On our robot the whole cutting beam moves sideways, 185 mm each way from the middle, and one sliding member carries it. The guide is a lined square opening of 60.4 mm with 1.3 mm corners, 500 mm long. The beam's brackets bolt against two end plates, which are welded to the sliding member; each plate is 60 mm square with 8 mm corners and 16 mm thick, and their outer faces are 874 mm apart. The worst load at the guide's mouth is 1.0 kN m of bending together with 0.74 kN m of twist, because the water jet pushes well in front of the guide. No second guide is available to stop the beam from rolling. Plan for 40 a year, in wet and dirty surroundings.

With one guide only, the member itself has to stop the beam from rolling. A round bar would need a key; a square one locks by its shape. I use a 60 mm square S355 tube, which leaves 0.2 mm per side in the opening. Common hollow section may be 0.6 mm oversize and would jam, so the tube must be ordered drawn to 60 mm, +0/−0.2 mm, and each length tried in a 500 mm gauge with the guide's opening. Its 8 mm corners stay well clear of the guide's.

The wall is 6 mm. The section has about 19,800 mm³, so 1.0 kN m gives about 51 MPa. The closed tube takes the twist at 740,000 / (2 × 54² × 6) = 21 MPa. Both are low, which keeps the beam stiff. A solid bar would weigh more than twice as much for little gain.

The length is 874 − 2 × 16 = 842 mm. At full travel the guide's end reaches 435 mm from the middle and the brackets start at 437 mm, so they do not touch. The end plates do run in: their joints with the tube lie 421 mm from the middle and go 14 mm into the guide, where a weld that stands 0.2 mm proud would jam.

The tube is sawn square and needs no holes. Plain square ends would leave no groove, and grinding flush would take the weld away. So their outer edges are bevelled 5 mm at 45° all round, which leaves 1 mm of the wall to stand against the end plate. The welds fill the bevels and are then ground flush with the tube. Even 1.0 kN m puts only about 58 MPa on a weld 5 mm deep.

CAD program (FreeCAD, mm):

```python
"""Shift bar. z runs along the tube from one end; its middle is at z = 421."""

import FreeCAD as App
import Part
from FreeCAD import Vector

BAR, BAR_WALL, BAR_R = 60, 6, 8
SHIFT_HALF = 437
BEAM_CAP_T = 16
WELD_BEVEL = 5


def square(size, radius, length):
    """A square bar about the z axis, standing on z = 0, with its long edges rounded."""
    box = Part.makeBox(size, size, length, Vector(-size / 2, -size / 2, 0))
    return box.makeFillet(radius, [e for e in box.Edges if abs(e.CenterOfMass.z - length / 2) < 1])


length = 2 * (SHIFT_HALF - BEAM_CAP_T)

bar = square(BAR, BAR_R, length)
ends = [e for e in bar.Edges if abs(e.CenterOfMass.z - length / 2) > length / 2 - 1]
bar = bar.makeChamfer(WELD_BEVEL, ends)  # grooves for the end plates' welds, which are ground flush

result = bar.cut(square(BAR - 2 * BAR_WALL, BAR_R - BAR_WALL, length))
Part.show(result)
```
